- Swings a colour filter in and out of the light under a microscope's condenser.
- Datum: optical axis x = y = 0; z = 0 at the flat underside of the iris unit above, which is 44 mm across with a 25 mm opening.
- Filter: glass, 32 mm across, up to 2 mm thick, dropped in from above. It must leave at least 24 mm clear for light.
- Pivot: a shoulder screw from below, its shoulder 4 mm across and 4 mm long, at x 0, y 24. A spring washer presses upward with 9 N. The iris unit's lug there is 8 mm wide, with its underside at z 0.
- A fixed 2 mm pin hangs from the iris unit at x -7.5, y 18, down to z -3. It must stop the holder both when closed and after a 110° swing.
- Moved by one fingertip, from the +x side when closed.
- Indoors, warm air from a small lamp. 20,000 a year.

A thin ring that swings on a plain pivot for years needs stiffness and low wear, so it is moulded in glass-filled nylon, PA6-GF30, in black.

The plate is 3.4 mm thick with an outside diameter of 37 mm. A seat 32.3 mm across and 2.2 mm deep takes the filter. Closed, the iris unit above keeps the glass in. Swung open, the glass lies clear of the unit and only its weight holds it in the seat. No clip is needed while the microscope stands upright, but the holder must be closed before the microscope is carried or tipped. The 26 mm opening below leaves a 3 mm ledge for the filter to rest on.

A neck 10 mm wide joins the ring to a round eye with a 4.2 mm hole, which turns on the 4 mm shoulder. The full thickness bears there, and the washer's 9 N holds the holder wherever it is left.

Closed, the ring's edge rests against the pin. A short tail beside the eye meets the same pin after 110°, so one pin gives both stops. A rounded tab on the +x side is the finger grip.

The part in FreeCAD (millimetres):

```python
"""Filter holder."""

import FreeCAD as App
import Part
from FreeCAD import Vector

FILTER_D = 32
FILTER_PIVOT = 24

FILTER_LOW, FILTER_SEAT, FILTER_HIGH, FILTER_RING, FILTER_OPEN = -3.5, -2.3, 3.4, 37, 110  # it takes filters to 2.2 thick, and swings them clear of the iris
FILTER_PIN = (-7.5, ((FILTER_RING / 2 + 1) ** 2 - 7.5 ** 2) ** 0.5)
FILTER_TAIL = FILTER_PIVOT - FILTER_PIN[1] - 1

arm = FILTER_PIVOT - FILTER_D / 2

# meets the stop pin when open
tail = Part.makeBox(FILTER_TAIL + 5, 10, FILTER_HIGH, Vector(-FILTER_TAIL, 0, 0))
corners = [e for e in tail.Edges if e.BoundBox.YMin > 9 and e.BoundBox.ZLength > 1]
tail = tail.makeFillet(1, corners)
tail = tail.rotated(Vector(0, 0, 0), Vector(0, 0, 1), 90 - FILTER_OPEN)
tail = tail.translated(Vector(0, FILTER_PIVOT, FILTER_LOW))

holder = Part.makeCylinder(FILTER_RING / 2, FILTER_HIGH, Vector(0, 0, FILTER_LOW))
holder = holder.multiFuse([
    Part.makeBox(10, arm, FILTER_HIGH, Vector(-5, FILTER_PIVOT - arm, FILTER_LOW)),
    Part.makeCylinder(5, FILTER_HIGH, Vector(0, FILTER_PIVOT, FILTER_LOW)),
    tail,
    Part.makeBox(5, 4, FILTER_HIGH, Vector(FILTER_RING / 2 - 2.5, -2, FILTER_LOW)),
    Part.makeCylinder(2, FILTER_HIGH, Vector(FILTER_RING / 2 + 2.5, 0, FILTER_LOW)),
]).removeSplitter()

holder = holder.cut(Part.makeCylinder((FILTER_D - 6) / 2, 4, Vector(0, 0, -4)))
holder = holder.cut(Part.makeCylinder((FILTER_D + 0.3) / 2, -FILTER_SEAT, Vector(0, 0, FILTER_SEAT)))
holder = holder.cut(Part.makeCylinder(4.2 / 2, 4, Vector(0, FILTER_PIVOT, -4)))

result = holder.removeSplitter()
Part.show(result)
```
